Eight of these a year let the wheel-carrying arms of small rovers swing, up to 35° each way, slowly and in dry, dusty soil. From the arm's inner face (z outward, mm), the arm is 5 thick with a reamed 5 bore and is held on by an M3 x 10 screw with a 0.8 washer; the carrier's plastic bearing has a reamed 8 bore, 9 long, whose near face lies 1.1 behind the arm, and a DIN 6799 size 6 clip, 0.7 thick, retains the axle beyond it. The worst load is 25 N across the axis, acting 47 outside the arm's inner face.

The arm has to be clamped hard while the axle turns freely in its bearing, so a flange separates the two jobs. It is 14 mm across and 1 mm thick, and the screw pulls the arm against it. The 4.97 mm spigot centres the arm and is 4.4 mm long, 0.6 mm short of the arm's thickness, so the washer presses on the arm and not on the spigot.

The journal is 7.95 mm, which leaves 0.05 mm for grease in the bore. The clip groove is placed for 0.2 mm of end play.

Brass C360 turns easily and runs well against greased plastic. Where the journal leaves the bearing the load bends it with 25 N x 48 mm = 1.2 N m, or 25 MPa with the screw hole counted. The M3 hole is tapped 10 mm deep and its drill point ends about 2 mm before the groove, so the section there stays solid.

CAD program (CadQuery, mm):

```python
"""Pivot axle. Origin on the flange's face that the plate is clamped to; spigot toward +Z, journal and clip groove toward -Z."""

from math import radians, tan
import cadquery as cq

AXLE_D = 7.95
BEARING_L = 9
AXLE_FLANGE_D = 14
AXLE_PLAY = 0.2
SPIGOT_D = 4.97
SPIGOT_L = 4.4
AXLE_THREAD, AXLE_PITCH, AXLE_TAPPED, AXLE_DRILLED = 3, 0.5, 10, 11.5
CLIP_GROOVE_D = 6
CLIP_T = 0.7
CLIP_GROOVE_W = 0.75
CLIP_LAND = 1.2
SLEEVE_CHAMFER = 0.3
FLANGE_T = 1
GROOVE_Z = -FLANGE_T - BEARING_L - AXLE_PLAY
AXLE_END = GROOVE_Z - CLIP_T - CLIP_LAND


def turned(profile):
    """Revolves an outline of (radius, z) about Z."""
    return cq.Workplane("XZ").polyline(profile).close().revolve(360, (0, 0, 0), (0, 1, 0))


r, spigot, groove, edge = AXLE_D / 2, SPIGOT_D / 2, CLIP_GROOVE_D / 2, SLEEVE_CHAMFER
core, floor = (AXLE_THREAD - AXLE_PITCH) / 2, SPIGOT_L - AXLE_DRILLED

axle = turned([(0, AXLE_END), (r - edge, AXLE_END), (r, AXLE_END + edge), (r, GROOVE_Z - CLIP_T), (groove, GROOVE_Z - CLIP_T),
               (groove, GROOVE_Z - CLIP_T + CLIP_GROOVE_W), (r, GROOVE_Z - CLIP_T + CLIP_GROOVE_W), (r, -FLANGE_T), (AXLE_FLANGE_D / 2, -FLANGE_T),
               (AXLE_FLANGE_D / 2, 0), (spigot, 0), (spigot, SPIGOT_L - edge), (spigot - edge, SPIGOT_L), (0, SPIGOT_L)])
axle = axle.cut(turned([(0, floor - core / tan(radians(59))), (core, floor), (core, SPIGOT_L), (0, SPIGOT_L)]))
axle = axle.cut(cq.Workplane("XY", origin=(0, 0, SPIGOT_L)).circle(AXLE_THREAD / 2).extrude(-AXLE_TAPPED))

result = axle
```
